On a robot's moving carriage, a valve box sits on a shelf above the traverse motor. This part holds up the shelf; a separate leg holds the box's left end.

All sizes are in one upright plane, measured back from the beam's centre line and up from the carriage plate:
- The carriage plate has holes for M5 screws from below, at 120 and 144 mm back.
- The shelf's underside is 203.2 mm up, with holes for M5 screws from above, at 104, 134 and 235 mm back.
- The motor's side is 8.8 mm to the left of this plane, along most of the height.
- Sensor plugs in front reach back to 88 mm, up to 30 mm high.
- This support's share is 40 N downward and 65 N sideways as the carriage accelerates.

300 a year, in a moulding hall.

Only 8.8 mm is free between the support's mid-plane and the motor, so it has to be a flat plate on edge. At 9.53 mm thick it clears the motor by 4 mm, and M5 threads cut into its edges keep over 2 mm of metal on each side.

The foot is 55 mm long and starts 100 mm back, 12 mm behind the sensor plugs. From there the plate widens to 168 mm at the top, to reach all three shelf screws. The side load bends it most at the foot: 65 N x 203 mm = 13 Nm, or 16 MPa over 55 x 9.53 mm.

6061 keeps the moving mass down. A laser cuts the whole outline, with 0.5 mm left on the foot and the top edge. Both are then milled square, as 0.1 mm of taper across the foot would lean the plate 2 mm at the shelf. After that, only five blind threads remain to be made. The part is anodised.

The part in build123d (millimetres):

```python
"""Box stand."""

import math
from functools import cache
from build123d import *

PLATE_5 = 4.76
PLATE_10 = 9.53
PITCH = {3: 0.5, 4: 0.7, 5: 0.8, 6: 1, 8: 1.25, 10: 1.5, 12: 1.75, 16: 2}
TAP_DRILL = {3: 2.5, 4: 3.3, 5: 4.2, 6: 5, 8: 6.8, 10: 8.5, 12: 10.2, 16: 14}
BOX_X = (-53, 177)
BOX_Z = 208
SHELF_Z = BOX_Z - PLATE_5
STAND_OUTLINE = [(100, 0), (155, 0), (155, 52, 10), (260, SHELF_Z), (92, SHELF_Z), (72, 86, 10), (100, 40, 10)]
STAND_X = BOX_X[1] + PLATE_10 / 2
STAND_FOOT_SCREWS = [(STAND_X, 120), (STAND_X, 144)]
STAND_TOP_SCREWS = [(STAND_X, y) for y in (104, 134, 235)]
UNIT = {"x": Vector(1, 0, 0), "y": Vector(0, 1, 0), "z": Vector(0, 0, 1)}
HOLE_TABLE = []  # seat, steps and pitch of each hole in the pieces built so far


def spot(axis, at, point):
    """A point of a sketch across that axis; its two numbers are the other axes, in their order."""
    u, v = point[:2]
    return Vector({"x": (at, u, v), "y": (u, at, v), "z": (u, v, at)}[axis])


def seats(face, at, points, datum=Pos()):
    """Places on the face that looks along "+x", "-z" and so on, each with its z pointing out of it."""
    out = UNIT[face[1]] * (1 if face[0] == "+" else -1)
    return [datum * Location(Plane(spot(face[1], at, p), x_dir=UNIT["y" if face[1] == "x" else "x"], z_dir=out)) for p in points]


def shifted(points, du=0, dv=0):
    return [(u + du, v + dv) for u, v in points]


def outline(points):
    """A closed outline; a third number rounds that corner."""
    turning = sum(a[0] * b[1] - b[0] * a[1] for a, b in zip(points, [*points[1:], points[0]]))
    with BuildSketch() as sketch:
        Polygon(*[p[:2] for p in (points if turning > 0 else points[::-1])], align=None)
        for u, v, r in (p for p in points if len(p) > 2 and p[2]):
            fillet(sketch.vertices().sort_by_distance((u, v, 0))[0], r)
    return sketch.sketch


def pad(sketch, axis, start, end, mode=Mode.ADD):
    plane = {"x": Plane.YZ.offset(start), "y": Plane.XZ.offset(-start), "z": Plane.XY.offset(start)}[axis]
    extrude(plane * sketch, amount=abs(end - start), dir=UNIT[axis] * math.copysign(1, end - start), mode=mode)


def turn(profile, mode=Mode.ADD):
    """Revolves (radius, z) points about z."""
    revolve(Plane.XZ * outline(profile), Axis.Z, mode=mode)


@cache
def hole_shape(steps):
    with BuildPart() as shape:
        turn([(0, 0), *[(d / 2, -depth) for d, depth in steps], *([(0, -steps[-1][1])] if steps[-1][0] else [])])
    return shape.part


def holes(face, at, points, *steps, pitch=None):
    """Holes from that face, through (diameter, depth) steps."""
    HOLE_TABLE.extend((seat, steps, pitch) for seat in seats(face, at, points))
    with Locations(*seats(face, at, points)):
        add(hole_shape(steps), mode=Mode.SUBTRACT)


def tap_blind(face, at, points, d, depth, fine=None, drilled=None):
    core = d - fine if fine else TAP_DRILL[d]
    floor = drilled or depth + 2.5 * (fine or PITCH[d])
    holes(face, at, points, (d, 0), (d, depth), (core, depth), (core, floor), (0, floor + 0.3 * core), pitch=fine or PITCH[d])


with BuildPart() as stand:
    pad(outline(STAND_OUTLINE), "x", -PLATE_10 / 2, PLATE_10 / 2)
    tap_blind("-z", 0, shifted(STAND_FOOT_SCREWS, -STAND_X), 5, 12)
    tap_blind("+z", SHELF_Z, shifted(STAND_TOP_SCREWS, -STAND_X), 5, 13)

result = stand.part
```
